A servo motor turns a robot's base through one spur gear stage. This part is the small wheel on the motor shaft. Heights run from the motor's flange face along the shaft.

- Shaft: 28 mm diameter, shoulder at 7, end at 55, M8 thread in the end, key 8 × 7 × 40.
- Mating gear: module 2, 95 teeth, 20° pressure angle, centre 125 mm away, teeth from 50 to 66.
- Ratio 3.17 to 1, slowing down.
- Chamber: 74 mm bore round the teeth, floor at 70. Nothing may touch it, screw heads included.
- Peak torque 25 N m, up to 4,000 rpm, reversing, in semi-fluid grease.
- No tooth grinding is available.
- 400 a year.

Ratio and centre distance fix 30 teeth of module 2: 60 mm pitch diameter, 64 over the tips. The teeth run from 48 to 68, so they overlap the gear by 2 mm at each side and stay 2 mm off the floor.

Peak tooth force is 25 / 0.030 = 830 N, a flank pressure of about 510 MPa before load factors. Tempered 42CrMo4 at 30 HRC carries that, and it can be finish-hobbed with no later quench to distort the teeth. Each tooth is 0.03 mm thin for backlash.

The 46 mm hub is smaller than the 55 mm root circle, so the hob runs out freely. It leaves 5.2 mm of steel at the keyway's corners.

The hub seats on the shaft's shoulder. At the far end a recess, 38 wide and 12 deep, takes a thick washer and a low screw head inside the pinion's length. Its floor stands 1 mm beyond the shaft's end, so the screw clamps the pinion and not the shaft.

CAD program (build123d, mm):

```python
"""J1 pinion."""

import math
from typing import NamedTuple
from build123d import *

LEAD = 0.8
POINT, JIG_POINT = (0.5 / math.tan(math.radians(angle / 2)) for angle in (140, 118))  # the points of the mill's drills and of the jig's, in diameters
PITCH = {3: 0.5, 4: 0.7, 5: 0.8, 6: 1, 8: 1.25, 10: 1.5, 12: 1.75, 16: 2}
TAP_DRILL = {3: 2.5, 4: 3.3, 5: 4.2, 6: 5, 8: 6.8, 10: 8.5, 12: 10.2}
CLEAR = {3: 3.4, 4: 4.5, 5: 5.5, 6: 6.6, 8: 9, 10: 11, 12: 13.5, 16: 18}
HEAD = {3: 5.5, 4: 7, 5: 8.5, 6: 10, 8: 13, 10: 16, 12: 18, 16: 24}  # ISO 4762
COUNTERSUNK = 2.24  # an ISO 10642 head, in diameters
WAYS = {"+X": (1, 0, 0), "-X": (-1, 0, 0), "+Y": (0, 1, 0), "-Y": (0, -1, 0), "+Z": (0, 0, 1), "-Z": (0, 0, -1)}


def face(way, x=0, y=0, z=0):
    """The plane through a point that looks along one of the axes."""
    return Plane((x, y, z), x_dir=(0, 1, 0) if "X" in way else (1, 0, 0), z_dir=WAYS[way])


def polar(r, angle):
    return r * math.cos(math.radians(angle)), r * math.sin(math.radians(angle))


def circle(pcd, count, start=0):
    return [polar(pcd / 2, start + 360 * k / count) for k in range(count)]


def rect(x0, x1, y0, y1, r=0):
    return [(x0, y0, r), (x1, y0, r), (x1, y1, r), (x0, y1, r)]


def square(side, r=0, x=0, y=0):
    return rect(x - side / 2, x + side / 2, y - side / 2, y + side / 2, r)


class Holes(NamedTuple):
    """Holes drilled into a face. depth: at full diameter; kind: plain, tapped or reamed; sink: a counterbore's diameter and depth."""
    face: Plane
    points: list
    d: float
    depth: float
    kind: str = "plain"
    through: bool = True
    sink: tuple = ()
    pitch: float = 0  # of a fine thread
    run_on: float = 0  # the tap drill goes so deep, as a grease way
    point: float = POINT
    cone: float = 0  # diameter of a countersink of 90 degrees

    @property
    def core(self):
        return self.d - self.pitch if self.pitch else TAP_DRILL[self.d]

    @property
    def drilled(self):
        return self.run_on or self.depth + 2 * (self.pitch or PITCH[self.d])


class Bolts(NamedTuple):
    """Screws across a joint face, which looks toward their heads; grip: from there to under the heads, or to the top of countersunk ones."""
    face: Plane
    points: list
    m: int
    length: int
    grip: float
    standard: str = "ISO4762"

    def tapped(self, wall=0, on=None):
        return Holes(on or self.face, self.points, self.m, wall or math.ceil(self.length - self.grip + 1.6 * PITCH[self.m]), "tapped", bool(wall))

    def clear(self, sunk=0, on=None):
        holes = Holes((on or self.face).offset(self.grip + sunk), self.points, CLEAR[self.m], self.grip + sunk)
        if self.standard == "ISO10642":
            return holes._replace(cone=COUNTERSUNK * self.m + 2 * sunk)
        return holes._replace(sink=(HEAD[self.m] + 1, sunk) if sunk else ())


class Motor(NamedTuple):
    """An AC servo motor with brake and absolute encoder; its flange face is z = 0 and its shaft points up."""
    name: str
    side: int
    pilot: tuple  # diameter, height
    pcd: int
    m: int
    flange: int
    shaft: tuple  # diameter, length, end thread
    key: tuple  # DIN 6885: width, height, length, depth in the shaft, depth in the hub
    stator: int  # lengths behind the flange face
    brake: int
    cap: tuple  # diameter, length
    socket: tuple  # threads for power and encoder, place of the first behind the flange, height of its boss; none if it has flying leads
    grams: int

    def bolts(self, on, length):
        return Bolts(on, circle(self.pcd, 4, 45), self.m, length, self.flange)


M130 = Motor("AC servo motor 130 mm, 4.5 kW, 14.3 N m at 3000 rpm, to 4500 rpm, 200 V 24 A, 24 V brake 20 N m, absolute encoder", 130, (110, 6), 145, 8, 14, (28, 55, 8), (8, 7, 40, 4, 3.3), 135, 62, (92, 43), (30, 18, 106, 22), 15500)
M80 = Motor("AC servo motor 80 mm, 750 W, 2.39 N m, to 6000 rpm, 200 V 5 A, 24 V brake 2.5 N m, absolute encoder", 80, (70, 5), 90, 6, 8, (19, 35, 6), (6, 6, 25, 3.5, 2.8), 90, 40, (70, 25), (12, 12, 76, 3), 3300)
J1_INPUT, J4_INPUT = (71, 104, 24), (34, 54, 39.5)  # hollow input shafts: bore, head diameter, head's face below the seat
J1_MODULE, J1_PINION, J1_GEAR = 2, 30, 95
J4_MODULE, J4_PINION, J4_GEAR = 1.5, 25, 55
BACKLASH = 0.03  # off each wheel's teeth
DISC_Z = 245
J1_GEAR_BOLTS = Bolts(face("+Z", z=DISC_Z + J1_INPUT[2]), circle(88, 6), 6, 20, 14)


def corners(points):
    """For each corner (x, y), (x, y, radius) or (x, y, -chamfer) of an outline: where it starts, its middle if it is an arc, and where it ends."""
    out = []
    for k, (x, y, *size) in enumerate(points):
        at, size = Vector(x, y), size[0] if size else 0
        u, v = ((Vector(*points[j % len(points)][:2]) - at).normalized() for j in (k - 1, k + 1))
        half = math.radians(u.get_angle(v)) / 2
        back = size / math.tan(half) if size > 0 else -size
        out.append((at + u * back, at + (u + v).normalized() * (size / math.sin(half) - size) if size > 0 else None, at + v * back))
    return out


def wire(runs):
    """Joins corners with straight lines."""
    edges = []
    for (start, middle, end), (following, _, _) in zip(runs, runs[1:] + runs[:1]):
        if (end - start).length > 1e-5:
            edges.append(Edge.make_three_point_arc(start, middle, end) if middle else Edge.make_line(start, end))
        if (following - end).length > 1e-5:
            edges.append(Edge.make_line(end, following))
    return Wire(edges)


def outline(points, on=Plane.XY):
    clockwise = sum(a[0] * b[1] - a[1] * b[0] for a, b in zip(points, points[1:] + points[:1])) < 0
    return on * Face(wire(corners(points[::-1] if clockwise else points)))


def prism(points, on, height, draft=0, mode=Mode.ADD):
    extrude(outline(points, on), height, taper=draft, mode=mode)


def turn(profile, on=Plane.XY, mode=Mode.ADD):
    """Revolves an outline of (radius, height) about the plane's normal."""
    revolve(on * outline(profile, Plane.XZ), Axis(on.origin, on.z_dir), mode=mode)


def drill(*patterns):
    tools = []
    for h in patterns:
        r, top = h.d / 2, (h.sink[0] if h.sink else h.cone or h.d) / 2
        profile = [(0, 1), (top, 1)] + ([(top, -h.sink[1]), (r, -h.sink[1])] if h.sink else [(top, 0), (r, r - top)] if h.cone else [])
        if h.through:
            profile += [(r, -h.depth - 1), (0, -h.depth - 1)]
        elif h.kind == "tapped":
            profile += [(r, -h.depth), (h.core / 2, -h.depth), (h.core / 2, -h.drilled), (0, -h.drilled - h.point * h.core)]
        elif h.kind == "reamed" and h.point == POINT:
            profile += [(r, -h.depth), (r - 0.1, -h.depth), (r - 0.1, -h.depth - 1), (0, -h.depth - 1 - POINT * (h.d - 0.2))]
        else:
            profile += [(r, -h.depth), (0, -h.depth - h.point * h.d)]
        tool = Solid.revolve(outline(profile, Plane.XZ), 360, Axis.Z)
        tools += [tool.moved(h.face.location * Pos(x, y)) for x, y in h.points]
    add(tools, mode=Mode.SUBTRACT)


def teeth(module, count):
    """An involute wheel of 20 degrees, with a tooth on +x."""
    pitch = module * count / 2
    base, root, tip = pitch * math.cos(math.radians(20)), pitch - 1.25 * module, pitch + module
    involute = lambda r: math.tan(math.acos(min(base / r, 1))) - math.acos(min(base / r, 1))
    half = lambda r: math.degrees((math.pi * module / 2 - BACKLASH) / (2 * pitch) + involute(pitch) - involute(r))
    radii, edges = [root + (tip - root) * k / 5 for k in range(6)], []
    for k in range(count):
        a, step = 360 * k / count, 360 / count
        rising, falling = ([Vector(*polar(r, a + side * half(r))) for r in radii] for side in (-1, 1))
        edges += [Edge.make_spline(rising), Edge.make_three_point_arc(rising[-1], polar(tip, a), falling[-1]), Edge.make_spline(falling[::-1]),
                  Edge.make_three_point_arc(falling[0], polar(root, a + step / 2), polar(root, a + step - half(root)))]
    return Face(Wire(edges))


def keyway(motor, z0, z1):
    """The slot in a hub for a motor's key, toward +x."""
    prism(rect(0, motor.shaft[0] / 2 + motor.key[4], -motor.key[0] / 2, motor.key[0] / 2), Plane.XY.offset(z0), z1 - z0, mode=Mode.SUBTRACT)


class Wheel(NamedTuple):
    module: float
    count: int
    band: tuple  # the teeth run from z to z
    blank: list


def pinion(motor, module, count, start, end, hub, recess=0):
    """Seats on the shaft's shoulder, and is drawn onto it by the screw in the shaft's end."""
    r, tip, seat, clamp = motor.shaft[0] / 2, module * (count + 2) / 2, motor.pilot[1] + 1, motor.shaft[1] + 1
    mouth = [(recess / 2, end, -0.5), (recess / 2, clamp, 1), (r, clamp, -0.5)] if recess else [(r, end, -0.5)]
    return Wheel(module, count, (start, end), [(r, seat, -LEAD), (hub / 2, seat, -0.5), (hub / 2, start, 1), (tip, start, -0.5), (tip, end, -1), *mouth])


def centre_gear(shaft, module, count, start, end, hub, lip, inside):
    """Centred by a recess on the head of a reducer's hollow input shaft."""
    tip = module * (count + 2) / 2
    return Wheel(module, count, (start, end), [(shaft[1] / 2, -lip, -0.5), (hub / 2, -lip, -0.5), (hub / 2, start, 1), (tip, start, -0.5), (tip, end, -1), *inside, (inside[-1][0], 0, -0.5), (shaft[1] / 2, 0)])


WHEELS = {
    "J1 pinion": pinion(M130, J1_MODULE, J1_PINION, 48, 68, 46, 38),
    "J4 pinion": pinion(M80, J4_MODULE, J4_PINION, 20, 36, 30),
    "J1 gear": centre_gear(J1_INPUT, J1_MODULE, J1_GEAR, 5, 21, 116, 3, [(84, 21, -0.5), (84, J1_GEAR_BOLTS.grip, 1), (36, J1_GEAR_BOLTS.grip, -0.5)]),
    "J4 gear": centre_gear(J4_INPUT, J4_MODULE, J4_GEAR, 9.5, 23.5, 60, 2, [(17, 23.5, -0.5)]),
}
wheel = WHEELS["J1 pinion"]
motor = M130
holes = None

with BuildPart() as gear:
    turn(wheel.blank)
    extrude(Pos(0, 0, wheel.band[0] - 1) * (outline(square(300)) - teeth(wheel.module, wheel.count)), wheel.band[1] - wheel.band[0] + 2, dir=(0, 0, 1), mode=Mode.SUBTRACT)
    if motor:
        keyway(motor, 0, motor.shaft[1] + 2)
    else:
        drill(holes)

result = gear.part
```
